Each road wheel of a small radio-controlled tank has two rims side by side, and each rim needs a tyre that rolls on the inside of a hard plastic track.
- Rim: radius 19.3 at its flange, falling about 0.1 over 9 mm of width. A groove 0.2 deep, with a 1.2 wide floor and sloping sides, runs round it 4.5 mm from the flange.
- Flange radius 21.6; the tyre has to stand proud of it.
- Wheel diameter with the tyre on: 44 to 45 mm.
- Load 1.2 N a tyre on the level, 7 N when the tank rocks on one pair of wheels. About 300 rpm.
- Fitted by hand without adhesive, and it mustn't creep off sideways.
- Dry indoor and outdoor use. 480,000 a year.

At 480,000 a year the tyre should come finished from a mould and need no cure, so it is injection moulded in TPE. That is soft enough to stretch over the rim and to quieten the track.

Its free bore has a radius of 18.85 mm, 0.45 under the rim. The stretch of 2.4 % holds it without adhesive. A low ring inside the bore, 0.2 high, drops into the rim's groove and keeps the tyre from walking sideways. It is shallow enough for the soft material to spring off the core.

The tyre is 9 mm wide to fill the rim. Its free outer radius is 22 mm, and it grows by about 0.4 when stretched on, so the wheel stays under 45 mm and the tread clears the flange. The two outer edges are rounded by 0.7.

CAD program (build123d, mm):

```python
"""Tyre."""

from math import radians, tan
from build123d import *

DRAFT = 0.6  # on moulded walls
LEAN = tan(radians(DRAFT))
WHEEL_R = 22.0
RIM_R = 19.3
WHEEL_GAP = 2.0
WHEEL_HALF = 12.0
TYRE_W, TYRE_STRETCH, TYRE_RING = WHEEL_HALF - WHEEL_GAP - 1, 0.45, 0.2


def outline(points, plane=Plane.XY):
    """A polygon; a third number rounds that corner."""
    with BuildSketch(plane) as sketch:
        with BuildLine():
            Polyline(*(point[:2] for point in points), close=True)
        make_face()
        for x, y, radius in (point for point in points if len(point) == 3):
            fillet(sketch.vertices().sort_by_distance((x, y, 0))[0], radius)
    return sketch.sketch


def spun(points):
    """A half section as (radius, z), to revolve about z."""
    return outline(points, Plane.XZ)


def tyre_seat(radius, z, length, way=1):
    """A drafted rim from its flange outward, or the bore of its tyre. A ring in the middle keeps the tyre from walking off."""
    middle = TYRE_W / 2
    steps = ((0, 0), (middle - 1.2, 0), (middle - 0.6, TYRE_RING), (middle + 0.6, TYRE_RING), (middle + 1.2, 0), (length, 0))
    return [(radius - along * 1.2 * LEAN - deep, z + way * along) for along, deep in steps]


with BuildPart() as tyre:
    revolve(spun([*tyre_seat(RIM_R - TYRE_STRETCH, 0, TYRE_W), (WHEEL_R, TYRE_W), (WHEEL_R, 0)]), Axis.Z)
    fillet([e for e in tyre.edges().filter_by(GeomType.CIRCLE) if e.radius > RIM_R + 1], 0.7)

result = tyre.part
```
